Middle section of a micro servo's three-part case; it carries motor, sensor and gear axes. Datum: centre of the servo's base, x toward the output, z up, mm.

1. Cover joins at z 3.3, outline 20.6 x 10.7; top case joins at z 11.9. The cover's lips, 0.4 thick and 0.5 high, rise into the inner half of the wall: 13.0 long at each side, 3.6 at the motor end.
2. Motor, 7.0 diameter x 10, shaft up at x -5.55, front face z 11.4; enters from below.
3. Gear pin, 1.0 diameter, x -0.3, held from z 9.25 up; about 13 N sideways at stall. An 8.76 wheel rests round it at z 12.05, 0.5 thick.
4. Bush 2.5 x 1.5 at x 4.8, top at z 11.9. A pinion above it brings horn thrust down at z 12.9, round a 1.18 spindle.
5. Sensor, 6.6 square, hangs from z 10.4 under the bush. Board, 8.4 x 0.8, lies at z 3.3.
6. Four 1.0 screws pass at x ±8.95, y ±4.0.
7. Position tolerance of motor and bush from the pin: 0.09.
8. 200,000 a year.

One part has to place every axis at the deck, so motor, pin and bush all seat in the same moulding. ABS, injection moulded, suits 200,000 a year. Walls and deck are 1.05 mm, and the walls draw toward the lower rim at 0.5 degrees.

A partition and three ribs grip the motor below the deck with 0.04 mm of press. Ribs avoid a thick ring that would sink and pull the bore out of round. The pin's socket is 0.99 mm and 2.8 mm deep, through the deck into a boss under it. The bush's seat is 2.475 mm.

The thrust boss rises to z 12.9 as a horseshoe. A full ring would hit the 8.76 wheel, whose edge reaches x 4.08, so the boss stops at x 4.3.

Four ribs key the sensor with 0.05 mm of play and end 0.15 mm above the board. The screw holes taper from 1.30 to 1.15 mm to release their core pins. A 0.6 mm lip registers the top case, and is cut away round the wheel.

The part in CadQuery (millimetres):

```python
"""Middle case."""

import math
import cadquery as cq

length, width, corner_r = 20.6, 10.7, 0.5       # at the lower seam
lower_seam = 3.3
upper_seam = 11.9
wall = 1.05
draft_angle = 0.5
edge_r, seam_break = 0.15, 0.05
waist = (upper_seam - lower_seam) * math.tan(math.radians(draft_angle))   # the middle case narrows by this a side
lip_h, lip_w, lip_play = 0.6, 1.0, 0.05         # the register between middle and top case
tongue_w, tongue_h, tongue_lengths = 0.4, 0.5, (13.0, 3.6)   # stepped lips of the cover, along the sides and the motor end
rib_w, inner_r = 1.1, 0.15
bay_z = upper_seam - wall                       # underside of the gear deck
output_x = 4.8
spacing, motor_spacing = 5.1, 5.25
pin_x = output_x - spacing
motor_x = pin_x - motor_spacing
screw_inset = 1.35
pilot_boss_r, screw_boss_r = 1.4, 1.5
screw_clear_d = 1.15
screw_x, screw_y = length / 2 - screw_inset, width / 2 - screw_inset
screw_places = [(x, y) for x in (-screw_x, screw_x) for y in (-screw_y, screw_y)]

module = 0.3
wheel_teeth, wheel_shift, wheel_addendum = 28, -0.5, 1.1
wheel_tip_d = module * (wheel_teeth + 2 * (wheel_addendum + wheel_shift))
tooth_break = 0.1
tip_room = 0.15
wheel_room_r = wheel_tip_d / 2 + tip_room
bottom_z = 12.05
centre_z = 12.9
pin_d = 1.0
pin_z = 9.25
pin_boss_r = 1.2
pin_press, small_press, case_press = 0.01, 0.025, 0.04

spindle_bush_bore, spindle_bush_d, spindle_bush_length = 1.2, 2.5, 1.5
spindle_bush_z = upper_seam - spindle_bush_length
thrust_boss_r, thrust_land_r, thrust_land_h, thrust_back = 2.1, 1.5, 0.1, 0.5
motor_d = 7.0
motor_z = 11.4
motor_hole_d = 3.8
cradle_h, cradle_lead_in = 3.6, 0.2
pot_w = 6.6
pot_h = 2.2
pot_play = 0.05
pot_z = spindle_bush_z
board_t = 0.8
board_z, board_play, ledge = lower_seam, 0.15, 0.55
rib_xs = (2.6, 5.6)


def level(z, x=0.0):
    return cq.Workplane("XY", origin=(x, 0, z))


def cylinder(x, z, r, height):
    return level(z, x).circle(r).extrude(height)


def cone(x, y, z, r1, r2, height):
    return cq.Workplane(obj=cq.Solid.makeCone(r1, r2, height, cq.Vector(x, y, z)))


def room_outline(z, inset, boss_r, fillet_r):
    """The inside of the case in plan, with a screw boss in each corner."""
    x, y = length / 2 - inset, width / 2 - inset
    boss_x, boss_y = screw_x - boss_r, screw_y - boss_r
    corner = [
        (x, boss_y - fillet_r), (x - fillet_r, boss_y),
        (screw_x, boss_y), (boss_x, screw_y),
        (boss_x, y - fillet_r), (boss_x - fillet_r, y),
    ]
    points = (
        corner
        + [(-px, py) for px, py in reversed(corner)]
        + [(-px, -py) for px, py in corner]
        + [(px, -py) for px, py in reversed(corner)]
    )
    plan = level(z).moveTo(*points[-1])
    for start, end in zip(points[::2], points[1::2]):
        plan = plan.lineTo(*start).tangentArcPoint(end, relative=False)
    return plan.close().val()


def drafted_room(z, height, inset, boss_r=screw_boss_r):
    """The room outline carried upward, narrowing as it goes."""
    slope = height * math.tan(math.radians(draft_angle))
    outlines = [
        room_outline(z, inset, boss_r, inner_r),
        room_outline(z + height, inset + slope, boss_r + slope, inner_r - slope),
    ]
    return cq.Workplane(obj=cq.Solid.makeLoft(outlines, True))


def make_cradle():
    """A partition and three ribs that grip the motor's can and centre it"""
    bore_r, cradle_z = (motor_d - case_press) / 2, motor_z - cradle_h
    end_rib = length / 2 - wall / 2 + motor_x
    return (
        level(bay_z)
        .pushPoints([(motor_x, 0), (motor_x + bore_r + rib_w / 2 - cradle_lead_in, 0)])
        .rect(rib_w, width - wall)
        .extrude(cradle_z - bay_z, taper=draft_angle)
        .union(
            level(bay_z, motor_x - end_rib / 2)
            .rect(end_rib, rib_w)
            .extrude(cradle_z - bay_z, taper=draft_angle)
        )
        .cut(cone(motor_x, 0, cradle_z, bore_r + cradle_lead_in, bore_r, lip_h))
    )


def make_thrust_boss():
    """A horseshoe round the spindle, open toward the bottom wheel; through the centre pinion it takes a push on the output"""
    height, gap = centre_z - upper_seam, spindle_bush_bore + 2 * tooth_break
    return (
        cylinder(0, 0, thrust_boss_r, height - thrust_land_h)
        .union(cylinder(0, 0, thrust_land_r, height))
        .intersect(
            level(0, -thrust_back)
            .box(4 * thrust_boss_r, 4 * thrust_boss_r, height, centered=(False, True, False))
        )
        .cut(level(0, -thrust_back).slot2D(2 * thrust_back + gap, gap).extrude(height))
    )


lip_z, inner_y = upper_seam + lip_h, width / 2 - wall
seat_r, socket_r = (spindle_bush_d - small_press) / 2, (pin_d - pin_press) / 2

case = (
    level(lower_seam)
    .placeSketch(cq.Sketch().rect(length, width).vertices().fillet(corner_r))
    .extrude(upper_seam - lower_seam, taper=draft_angle)
    .faces(">Z").edges().chamfer(seam_break)
)

# Register for the top case and cap over the motor, cut away round the bottom wheel
lip_inset = waist + wall + lip_play
lip_room = screw_x - pilot_boss_r - lip_w - pin_x
lip = (
    drafted_room(upper_seam, lip_h, lip_inset, pilot_boss_r + lip_play)
    .faces(">Z").edges().chamfer(tooth_break)
    .cut(cylinder(pin_x, upper_seam, wheel_room_r, lip_h))
    .cut(level(upper_seam, pin_x).rect(spacing, width).extrude(lip_h))
    .cut(
        level(upper_seam, pin_x + lip_room / 2)
        .rect(lip_room, width - 2 * (lip_inset + lip_w))
        .extrude(lip_h)
        .edges("|Z").fillet(corner_r)
    )
)
case = (
    case.union(lip)
    .union(cylinder(pin_x, upper_seam, pin_boss_r, bottom_z - upper_seam))
    .union(make_thrust_boss().translate((output_x, 0, upper_seam)))
)

# Bay for motor, potentiometer and board
case = case.cut(
    drafted_room(lower_seam, bay_z - lower_seam, wall)
    .faces(">Z").edges().fillet(inner_r)
)
# the two bosses at the output end stop short, over the board
board_end = screw_inset + screw_boss_r
case = case.cut(
    level(lower_seam, length / 2 - wall - board_end / 2)
    .rect(board_end, width - 2 * wall)
    .extrude(board_t + board_play)
    .edges("|Z").fillet(corner_r)
)

# The stepped lips at the lower seam: the inner half of the wall, along both sides and the motor end
side, end = tongue_lengths
tongue_y = (width - 2 * wall + tongue_w) / 2
case = case.cut(
    level(lower_seam)
    .pushPoints([(0, -tongue_y), (0, tongue_y)])
    .rect(side + 2 * lip_play, tongue_w + 2 * lip_play)
    .extrude(tongue_h + board_play)
).cut(
    level(lower_seam, wall - (length + tongue_w) / 2)
    .rect(tongue_w + 2 * lip_play, end + 2 * lip_play)
    .extrude(tongue_h + board_play)
)

motor_r = (motor_d - case_press) / 2
case = (
    case.union(make_cradle())
    .cut(cylinder(motor_x, motor_z - cradle_h, motor_r, cradle_h))
    .cut(cylinder(motor_x, motor_z - cradle_h, motor_hole_d / 2, cradle_h + lip_z - motor_z))
)
# the cap is open under the bottom wheel, where the motor's face shuts it
case = case.cut(
    cylinder(motor_x, motor_z, motor_r, upper_seam - motor_z)
    .intersect(cylinder(pin_x, motor_z, wheel_room_r, upper_seam - motor_z))
)

# Four ribs key the potentiometer, and end as stops over the board
for face_y, end_z in (
    ((pot_w + pot_play) / 2, pot_z - pot_h),
    (inner_y - ledge - 0.05, board_z + board_t + board_play),
):
    rib_y = (face_y + wall / 2 + inner_y) / 2
    case = case.union(
        level(bay_z)
        .pushPoints([(x, y) for x in rib_xs for y in (-rib_y, rib_y)])
        .rect(rib_w, inner_y + wall / 2 - face_y)
        .extrude(end_z - bay_z, taper=draft_angle)
    )

# Seat of the spindle's bush and socket of the pin, each in a boss under the deck
case = (
    case.union(cylinder(output_x, spindle_bush_z, thrust_boss_r, bay_z - spindle_bush_z))
    .cut(cylinder(output_x, spindle_bush_z, seat_r, spindle_bush_length))
    .cut(cone(output_x, 0, spindle_bush_z, seat_r + tooth_break, seat_r, 2 * edge_r))
    .union(cylinder(pin_x, pin_z - wall, pin_boss_r, bay_z - pin_z + wall))
    .cut(cylinder(pin_x, pin_z, socket_r, bottom_z - pin_z))
    .cut(cone(pin_x, 0, bottom_z - 2 * edge_r, socket_r, socket_r + tooth_break, 2 * edge_r))
)
for x, y in screw_places:
    case = case.cut(
        cone(x, y, lower_seam, screw_clear_d / 2 + waist, screw_clear_d / 2, upper_seam - lower_seam)
    )

result = case
```
